- Joins the lift column of a robot's camera mast to its linear guide.
- Datum: the lower end, on the centre line.
- Guide: two carriages, 77.5 mm long and 44 mm wide, centred 38.75 and 201.25 mm up. Each has four M5 threads, 6 mm deep, 32 mm apart across and 36 mm along.
- Column: 80 mm square tube with a 3 mm wall, flat against the other face. It has M6 clearance holes ±26 mm across, 40 and 200 mm up.
- The ball nut's plate meets the lower end, with M6 clearance holes at ±28 mm and 4 mm dowel places at ±8 mm.
- Lift force: 500 N, 1,000 N peak, along the guide.
- It travels with the lift; keep it light. 50 a year.

Three neighbours meet on three faces, so a plain block is the simplest bridge. It is 80 mm wide like the column, and 240 mm long to cover both carriages from end to end.

The end threads for the nut plate set the thickness. At 15 mm an M6 thread keeps 4.5 mm of metal on each side.

Eight M5 screws go down into the carriages. Their heads sit in counterbores 6 mm deep, because the column lies flat over them. With 9 mm under the heads, 14 mm screws enter the carriages by 5 mm.

The column's M6 threads lie 26 mm off the centre, beside the 44 mm carriages, and can be tapped right through.

Two dowel holes in the end, 11 mm deep, fix the nut's position, so the screws only clamp. They are reamed in a jig. Milled 6061 plate gives flat faces at low weight.

The model, in build123d:

```python
"""Saddle."""

from functools import cache
from build123d import *

CLEAR = {3: 3.4, 4: 4.5, 5: 5.5, 6: 6.6, 8: 9, 10: 11}  # clearance holes
DOWEL_D = 4
DOWEL_DEEP = 11
RAIL_Z = 560
CARRIAGE_L = 77.5
CARRIAGE_HOLES = (32, 36)
SADDLE_L, SADDLE_T = 240, 15
CARRIAGE_ZS = (RAIL_Z + CARRIAGE_L / 2, RAIL_Z + SADDLE_L - CARRIAGE_L / 2)
COLUMN = 80
COLUMN_SCREW_X, COLUMN_SCREW_ZS = 26, (600, 760)
DOWEL_X = 8
NUT_PLATE_SCREW_X = 28
HIGH = (Align.CENTER, Align.CENTER, Align.MAX)
UP = Rot(0, 0, 0)
FRONT = Rot(90, 0, 0)


def both(v):
    return (-v, v)


def grid(a, b):
    return [(x, y) for x in both(a / 2) for y in both(b / 2)]


def holes(d, points, on=UP, depth=None):
    """Holes square to the plane 'on': blind from it, or through a wall that lies at it."""
    with Locations(*[on * Pos(*p) for p in points]):
        Cylinder(d / 2, depth or 40, align=HIGH if depth else Align.CENTER, mode=Mode.SUBTRACT)


def slab(x0, x1, y0, y1, z0, z1, mode=Mode.ADD):
    with Locations(((x0 + x1) / 2, (y0 + y1) / 2, (z0 + z1) / 2)):
        Box(abs(x1 - x0), abs(y1 - y0), abs(z1 - z0), mode=mode)


PITCH = {3: 0.5, 4: 0.7, 5: 0.8, 6: 1, 8: 1.25, 10: 1.5}


def tapped_end(m, z, deep, on=UP):
    """A blind thread down from z, and the drilled room under it."""
    holes(m, [(0, 0, z)], on, deep)
    holes(m - PITCH[m], [(0, 0, z)], on, deep + 3 * PITCH[m])


COUNTERBORE = {5: (10, 6), 6: (11, 6.5)}


def counterbored(m, points, top):
    holes(CLEAR[m], points)
    holes(COUNTERBORE[m][0], points, Pos(0, 0, top), COUNTERBORE[m][1])


CARRIAGE_POINTS = [(x, z - RAIL_Z + v) for z in CARRIAGE_ZS for x, v in grid(*CARRIAGE_HOLES)]
COLUMN_POINTS = [(x, z - RAIL_Z) for z in COLUMN_SCREW_ZS for x in both(COLUMN_SCREW_X)]
M6_DEEP = 14


@cache
def make_saddle():
    """Drawn lying down: y runs up the guide from the lower end. The carriages meet the face on z = 0, the column the one on z = 15."""
    with BuildPart() as saddle:
        slab(*both(COLUMN / 2), 0, SADDLE_L, 0, SADDLE_T)
        counterbored(5, CARRIAGE_POINTS, SADDLE_T)
        holes(6, COLUMN_POINTS)
        for x in both(NUT_PLATE_SCREW_X):
            tapped_end(6, 0, M6_DEEP, Pos(x, 0, SADDLE_T / 2) * FRONT)
        holes(DOWEL_D, [(x, 0) for x in both(DOWEL_X)], Pos(0, 0, SADDLE_T / 2) * FRONT, DOWEL_DEEP)
    return saddle.part


result = make_saddle()
```
